Bought swivel casters are to be bolted under a cart's frame plates, which are only 10 mm thick on edge. This part gives each caster a face to bolt to.

- The caster's top plate is 80 x 100 x 4 mm, with four holes for M8 on 60 x 80 mm.
- The caster swivels about the plate's centre, and its wheel trails 25 mm from that axis, to any side.
- The frame plate stands on the pad along its 80 mm direction, 10 mm off the pad's centre, and is welded to it.
- Screws go in from below, by one fitter without a second spanner above.
- Load: up to 1.8 kN upward through the caster.
- The joint must conduct, because the caster drains the cart's static charge.
- 240 a year.

With no second spanner above, the threads belong in the pad itself. An 8 mm plate gives an M8 screw one diameter of thread, and an M8 x 12 through the caster's 4 mm plate just fills it.

The same thickness is ample in bending. The frame plate stands 10 mm off centre, and the wheel can swing 25 mm to the other side. With this lever of 35 mm, 1.8 kN gives 63 Nm across the 80 mm width, or 74 MPa in S235, which yields at 235 MPa.

The outline repeats the caster's 80 x 100 mm plate, so the whole caster plate is backed. Its corners are rounded to 8 mm. The pad is laser-cut and tapped, then welded and powder coated with the threads plugged. The bare threads let the screws carry the charge, so no earthing strap is needed.

CAD program (build123d, mm):

```python
"""Caster pad. Welded under a frame plate, and tapped for the caster"""

from build123d import *

CASTER_PLATE = (80, 100, 4)
CASTER_HOLES = (60, 80)
PAD_T = 8
UP = (0, 0, 1)
CUT = Mode.SUBTRACT
BOTH = (1, -1)


def at(x, y, z, way=UP):
    """A place whose z points along way; on an upright face its y points up."""
    return Plane((x, y, z), Vector(UP).cross(Vector(way)) if way[2] == 0 else (1, 0, 0), way).location


def grid(pitch_x, pitch_y):
    return [(i * pitch_x / 2, j * pitch_y / 2) for i in BOTH for j in BOTH]


def spots(points, z=0, way=UP):
    return [at(x, y, z, way) for x, y in points]


def holes(places, d, depth=16):
    with Locations(*places):
        Cylinder(d / 2, depth, align=(Align.CENTER, Align.CENTER, Align.MAX), mode=CUT)


with BuildPart() as part:
    with BuildSketch():
        RectangleRounded(*CASTER_PLATE[:2], 8)
    extrude(amount=PAD_T)
    holes(spots(grid(*CASTER_HOLES), PAD_T), 8)

result = part.part
```
